The front castors of a robot cart hang on blocks below the front beam. This part fills the gap between beam and block; two are used side by side at each castor.

- Datum: the beam's front face and its underside. The beam is 40 mm deep, front to back.
- The block's top lies 20 mm below the beam and runs from 0 to 125 mm behind the face.
- Each part takes one row of two M5 screws, 10 and 30 mm behind the face, which rise through the block into the beam.
- The block's edge is 10 mm outside the row, and a recess starts 13 mm inside it.
- A 3 mm plastic cap will finish the front end flush with the beam.
- The wheel pushes up with 200 N, as far as 115 mm behind the face.
- Wet floors. Forty a year.

The gap is 20 mm, and 20 x 20 slotted profile fills it as it comes from the bar, with no face to machine. It reaches 10 mm each side of the screws, so it ends at the block's edge and stays off the recess.

I saw it to 122 mm. With the 3 mm cap it runs the block's full 125 mm, so it also backs the part of the block that stands out behind the beam.

The wheel can push 75 mm behind the beam's rear edge. If the front screws alone resist that, they see 200 x 75 / (2 x 30) = 250 N each, which is little for an M5.

The profile is the weak spot, since the screws' clamp crosses its slanting 1.4 mm webs. At the usual 5 N m an M5 pulls about 5 kN, so 2500 N on each web. With 20 mm of length to a screw, and half the web's 3.2 mm sideways run as the lever, that is 2500 x 1.6 / (20 x 1.4² / 6) = 610 MPa, and 6063-T6 yields near 210. The wheel adds to that: as it tips the block about the beam's rear edge, it presses there with 200 + 2 x 250 = 700 N, which is 350 N on each part and 175 N on each web. So these screws must be tightened to 1 N m only, with threadlocker: that leaves 1000 N of clamp, four times the 250 N, and with the wheel's share (500 + 175) x 1.6 / (20 x 1.4² / 6) = 165 MPa in the webs. Even 1.5 N m would be too much: (750 + 175) x 1.6 / (20 x 1.4² / 6) = 227 MPa. The model's opening note gives the torque and the threadlocker, for whoever fits the block.

The two 5.5 mm cross holes sit 7 and 27 mm from the sawn front end. They line up with the 6 mm slot mouths, so the drill only cuts the core. It is tumbled and anodised.

The model, in FreeCAD:

```python
"""Castor spacer. z runs back from the sawn front end, which lies 3 mm behind the beam's front face; x is up, and the beam's underside is at x = 10.
Tighten the M5 screws through it to 1 N m only, with medium threadlocker: their clamp crosses the slanting webs, which the usual 5 N m would crush."""

import math
import FreeCAD as App
import Part
from FreeCAD import Vector

CLEAR = {2: 2.4, 2.5: 2.9, 3: 3.4, 4: 4.5, 5: 5.5, 6: 6.6, 8: 9}
CELL, BEAM, PROFILE_R, WEB = 20, 40, 1, 1.4
SLOT_W, SLOT_LIP, SLOT_ROOM, SLOT_DEPTH, CORE_D = 6, 2, 12, 6.2, 4.2
SLOT = CELL / 2
CAP_T = 3
FRONT_Y = BEAM / 2
CASTOR_BLOCK = (100, 125, 19)
X = Vector(1, 0, 0)
Z = Vector(0, 0, 1)


def profile(size, length):
    """A length of slotted profile along z."""
    half, neck = size / 2, SLOT - SLOT_DEPTH - WEB / math.sqrt(2)
    shoulder = SLOT_DEPTH - (SLOT_ROOM / 2 - neck)
    side = [(half, SLOT_W / 2), (half - SLOT_LIP, SLOT_W / 2), (half - SLOT_LIP, SLOT_ROOM / 2), (half - shoulder, SLOT_ROOM / 2), (half - SLOT_DEPTH, neck)]

    bar = Part.makeBox(size, size, length, Vector(-half, -half, 0))
    corners = [e for e in bar.Edges if abs(e.CenterOfMass.z - length / 2) < 1e-6]
    bar = bar.makeFillet(PROFILE_R, corners)

    points = [Vector(x, v, 0) for x, v in side] + [Vector(x, -v, 0) for x, v in side[::-1]]
    slot = Part.Face(Part.makePolygon(points + points[:1])).extrude(Z * length)
    slots = [slot.rotated(Vector(0, 0, 0), Z, angle) for angle in (0, 90, 180, 270)]
    core = Part.makeCylinder(CORE_D / 2, length)
    return bar.cut(slots + [core])


start = CAP_T
end = CASTOR_BLOCK[1]

part = profile(CELL, end - start)
holes = [Part.makeCylinder(CLEAR[5] / 2, CELL, Vector(SLOT, 0, FRONT_Y + y - start), -X) for y in (-SLOT, SLOT)]

result = part.cut(holes)
Part.show(result)
```
